The arm of a lifting gripper turns a corner here: a horizontal bar arrives from behind and a vertical tube leaves downward. Design the corner piece. Origin: middle of its top face.

The bar is solid, 40 mm wide and 25 high, and butts against the rear face with its top level with yours; it has a 12 mm bore, centred 12.5 mm down. The tube is 45 × 25 with a 4 mm wall and 5 mm outer corners, its long side across the bar, and begins 40 mm down. Both are welded on, and the tube joint is ground flush. Gas from the tube must get into the bar's bore during galvanising.

Each grip pushes sideways with 1,870 N, 133 mm in front of the tube's axis and 140 mm below the bar's. Ten pieces a year.

Two moments meet in this corner: 1,870 N × 133 mm = 250 N m twists it, and 1,870 × 140 = 262 N m bends it. If the tube simply ran up to the bar, the bar would push on a 4 mm wall and rack the section out of square. A solid block keeps it in shape; in bending it sees only 262,000 / 7,950 = 33 MPa, with the rounded corners and the bore taken off.

I mill it from a sawn S355 block, as ten a year justify no forging. It is 45 × 25 with 5 mm corners, like the tube, so the joint can be ground flush. A spigot, 36.8 × 16.8 and 3 mm long, enters the tube with 0.2 mm of play. It lines the tube up and backs the butt weld. The weld's groove is a 3 mm × 45° chamfer all round the head's lower outer edge. If head and tube met square and without a gap, grinding flush would leave only what the arc has melted into the 4 mm wall. With the groove, the arc has only the last 1 mm to melt through, down to the spigot.

For the gas, a 12 mm blind bore rises from the spigot, and an 8 mm hole from the rear face meets it on the bar's centreline.

The part in CadQuery (millimetres):

```python
"""Upright head, drawn upside down: z runs down from the top face and y to the front, so the rear face is at y = -12.5."""

import cadquery as cq

TUBE_H = 25
TUBE_WALL = 4
TUBE_R = 5
UPRIGHT_W = 45
VENT_D = 8
UPRIGHT_HEAD_L, UPRIGHT_SPIGOT_L = 40, 3  # the head's spigot backs a butt weld that is ground flush
HEAD_BEVEL = 3  # groove of that weld; leaves 1 mm of the tube's wall to melt through
BOOM_BORE = 12

UPRIGHT_PLUG = (UPRIGHT_W - 2 * TUBE_WALL - 0.2, TUBE_H - 2 * TUBE_WALL - 0.2, 1.5)  # what goes into the tube's ends
BOOM_VENT = (0, -TUBE_H / 2, TUBE_H / 2)
HEAD_VENT_L = UPRIGHT_SPIGOT_L + UPRIGHT_HEAD_L - (TUBE_H - BOOM_BORE) / 2

plug_w, plug_h, plug_r = UPRIGHT_PLUG
spigot = (
    cq.Workplane("XY", origin=(0, 0, UPRIGHT_HEAD_L))
    .rect(plug_w, plug_h)
    .extrude(UPRIGHT_SPIGOT_L)
    .edges("|Z")
    .fillet(plug_r)
)

head = (
    cq.Workplane("XY")
    .rect(UPRIGHT_W, TUBE_H)
    .extrude(UPRIGHT_HEAD_L)
    .edges("|Z")
    .fillet(TUBE_R)
    .faces(">Z")
    .edges()
    .chamfer(HEAD_BEVEL)
    .union(spigot)
    .faces(">Z")
    .workplane(origin=(0, 0, 0))
    .hole(BOOM_BORE, HEAD_VENT_L)
    .copyWorkplane(cq.Workplane("XZ", origin=BOOM_VENT))
    .hole(VENT_D, TUBE_H / 2)
)

result = head
```
